Design the finger knob for the fine screws of a needle positioner. A station has six, so 720 are needed a year.

- One turn moves the needle 0.5 mm. A movement of 1 mm at the rim should shift it by no more than 7 µm.
- The screw takes 0.03 N m; the fingers should need less than 3 N.
- The screw's head is knurled, 6.03 mm in diameter and 9 mm long. Its shoulder must lie flush with the knob's thrust face, which runs on a washer of 4.3 x 9 mm or, on a geared shaft with the same head, on a flat wall.
- A loose plastic sleeve, 9.1 mm inside, 14 mm outside and 10 mm long, fills the space between thrust face and grip.
- A slide can run out 5.6 mm past the thrust face, toward the grip. It clears the sleeve, but nothing over 18 mm across.
- The lowest knob turns 18 mm above a steel plate. The axis of the next, equal knob comes as close as 30 mm; keep 3 mm between the two.
- Used with bare or gloved fingers, indoors.

Fine feel asks for a large grip, and the next knob limits it. At 26 mm, 1 mm at the rim moves the needle 0.5 / (π x 26) = 6.1 µm, and 0.03 N m takes 2.3 N. Two knobs 30 mm apart keep 4 mm between them, and the lowest clears the plate by 5 mm.

The knob is turned from aluminium 6061-T6 in one piece. The grip is 11 mm long, and at 2.3 N gloved fingers hold it without a knurl. Both its edges are bevelled by 1 mm.

A neck, 9 mm thick and 10 mm long, carries the sleeve and ends in the thrust face, which covers the washer. It also holds the grip 4.4 mm clear of the slide at its furthest point.

The hole is reamed to 6 mm, so the knurled head presses in with 0.03 mm of grip and no set screw is needed. It is 10 mm deep, 1 mm more than the head, so the head cannot touch bottom before its shoulder is flush. The neck keeps 1.5 mm of wall round it.

CAD program (FreeCAD, mm):

```python
"""Positioner knob."""

import FreeCAD as App
import Part
from FreeCAD import Vector

fine_head = (6, 9)
probe_knob_d = 26
probe_knob_h = 11
probe_knob_neck = (9, 10)


def turned(*profile):
    """A profile of (diameter, z), revolved about z."""
    points = [Vector(d / 2, 0, z) for d, z in profile]
    half = Part.Face(Part.makePolygon(points + points[:1]))
    return half.revolve(Vector(0, 0, 0), Vector(0, 0, 1), 360)


neck, reach = probe_knob_neck
end = -reach - probe_knob_h
knob = turned(
    (0, 0),
    (neck, 0),
    (neck, -reach),
    (probe_knob_d - 2, -reach),
    (probe_knob_d, -reach - 1),
    (probe_knob_d, end + 1),
    (probe_knob_d - 2, end),
    (0, end),
)
bore = Part.makeCylinder(fine_head[0] / 2, fine_head[1] + 1, Vector(0, 0, -fine_head[1] - 1))

result = knob.cut(bore)
Part.show(result)
```
